This plate closes the right end of a flail head and carries its belt drive. Origin is the rotor axis, x rearward, z up, in mm.

Flange bearings bolt to its outer face at (0, 0) and (220, 242), each by four M10 on a 70 square. Their balls stand 16 off that face. The second one's shaft is 25. The finished rotor, with 35 stubs, enters from below once the head is welded.

Other bolts:
- skid, M10: (-140, -13), (-82, -81), (104, -72)
- belt tensioner, M10: (110, 120), (132, 100)
- guard, M8: (49, 88), (142, 194), (100, 22)

Inside, the hood's sheet runs from (-188, 20) over (-35, 174) and (128, 174) to (160, 35). A 60 square tube is centred on (190, 115). The skid's sole lies at z = -154. Belts pull the two shafts together with 1.9 kN, on pulleys 48 outboard of the balls. The upper shaft's other bearing stands 232 inboard of them, and 90 beyond it further belts pull the shaft rearward with 1.7 kN. Stones strike the inner face. 300 a year.

Both bearings and the tensioner belong to one belt loop, so I put all their holes in one laser-cut plate. The 327 mm between the shafts then comes from the cut, not from welding.

The plate is 6 mm S235, which welds readily to hood and tube. Across the pull, the upper bore and two bolt holes leave about 92 x 6 mm. The outer belts load the upper bearing with 1.9 x 280 / 232 = 2.3 kN, and those at the shaft's far end add 1.7 x 90 / 232 = 0.7 kN forward, which makes 2.8 kN at that slant. It acts at the bearing's balls, 19 mm off the plate's middle, and bends it with 96 MPa, where S235 yields at 235. The rest of its strength is there for stones.

A 40 mm slot runs from the rotor's axis down through the lower edge, so the 35 mm stubs pass with 2.5 mm on each side; a separate plate must close it before the rotor runs, or stones fly out through it. The front follows the hood in an arch. The rear rises to z = 297 around the upper bearing and covers the end of the square tube. The lower edge stops at z = -131, 23 mm above the skid's sole, so the skid meets the ground first.

The model, in CadQuery:

```python
"""Side plate right. From the rotor's axis X runs rearward and Y up (the brief's z); Z runs inward from the outer face."""

import math
import cadquery as cq

PIVOT_ON_HEAD = (220, 242)
SIDES = (-1, 1)
CLEAR = {3: 3.4, 4: 4.5, 5: 5.5, 6: 6.6, 8: 9, 10: 11, 12: 13}
SIDE_T = 6
SIDE_ARCH = [(-164, 52), (-108, 137), (-5, 180)]
SIDE_BOTTOM = [(-190, 52, 2), (-190, 24), (-174, 12), (-152, -37, 40), (-70, -116, 80), (-20, -131), (20, -131), (62, -122, 80), (184, -50, 6)]
RIGHT_REAR = [(256, 0, 15), (256, 160), (296, 200, 15), (296, 258, 15), (268, 297, 15), (165, 297, 15), (160, 256, 10), (124, 240, 15), (124, 180, 4)]
ROTOR_SLOT = 40
UNIT_BOLTS = 70
UNIT_HOLES = [(a * UNIT_BOLTS / 2, b * UNIT_BOLTS / 2) for b in SIDES for a in SIDES]
SKID_CENTRE = (12, 58)
SKID_R = 212
SKID_T = 6
SKID_ARC = (195, 292)
SKID_TAB_ANGLES, SKID_TAB_WIDTH, SKID_TAB_HOLES, SKID_TAB_BACK = (205, 236), 25, (38, 51), 37
JOCKEY_AT = (186, 52)
SLIDER_BOLTS = (-102, -72)
SLIDER_ANGLE = -42
GUARD_POSTS = [(49, 88), (142, 194), (100, 22)]


def polar(radius, angle, centre=(0, 0)):
    return centre[0] + radius * math.cos(math.radians(angle)), centre[1] + radius * math.sin(math.radians(angle))


def outline(points):
    """A polygon; a corner's third number rounds it."""
    corners = [p[:2] for p in points]
    sketch = cq.Sketch().polygon(corners + corners[:1])
    for x, y, *radius in points:
        if radius:
            corner = cq.selectors.NearestToPointSelector((x, y, 0))
            sketch = sketch.reset().vertices(corner).fillet(radius[0])
    return sketch.reset()


SKID_INSIDE = math.sqrt((SKID_R - SKID_T) ** 2 - (SKID_TAB_WIDTH / 2) ** 2)
SKID_TABS = [(polar(SKID_INSIDE - SKID_TAB_HOLES[0], a, SKID_CENTRE), a) for a in SKID_TAB_ANGLES]
SKID_TABS += [(polar(SKID_TAB_BACK, SKID_ARC[1] + 90, polar(SKID_R - SKID_T - SKID_TAB_HOLES[1], SKID_ARC[1], SKID_CENTRE)), SKID_ARC[1])]
SLIDER_HOLES = [polar(s, SLIDER_ANGLE, JOCKEY_AT) for s in SLIDER_BOLTS]
COUNTER_HOLES = [(PIVOT_ON_HEAD[0] + x, PIVOT_ON_HEAD[1] + z) for x, z in UNIT_HOLES]

body = outline([SIDE_ARCH[0], *SIDE_BOTTOM, *RIGHT_REAR, SIDE_ARCH[2]])
arch = (
    cq.Workplane("XY")
    .moveTo(*SIDE_ARCH[0])
    .threePointArc(SIDE_ARCH[1], SIDE_ARCH[2])
    .lineTo(0, 0)
    .close()
    .extrude(SIDE_T)
)
plate = cq.Workplane("XY").placeSketch(body).extrude(SIDE_T).union(arch)

# the rotor comes in from below
rotor_slot = cq.Workplane("XY").center(0, -100).slot2D(200 + ROTOR_SLOT, ROTOR_SLOT, 90).extrude(SIDE_T)
plate = plate.cut(rotor_slot)

bolt_holes = UNIT_HOLES + [at for at, _ in SKID_TABS] + COUNTER_HOLES + SLIDER_HOLES
plate = (
    plate
    .pushPoints(bolt_holes).circle(CLEAR[10] / 2).cutBlind(SIDE_T)
    .pushPoints([PIVOT_ON_HEAD]).circle(ROTOR_SLOT / 2).cutBlind(SIDE_T)
    .pushPoints(GUARD_POSTS).circle(CLEAR[8] / 2).cutBlind(SIDE_T)
)

result = plate
```
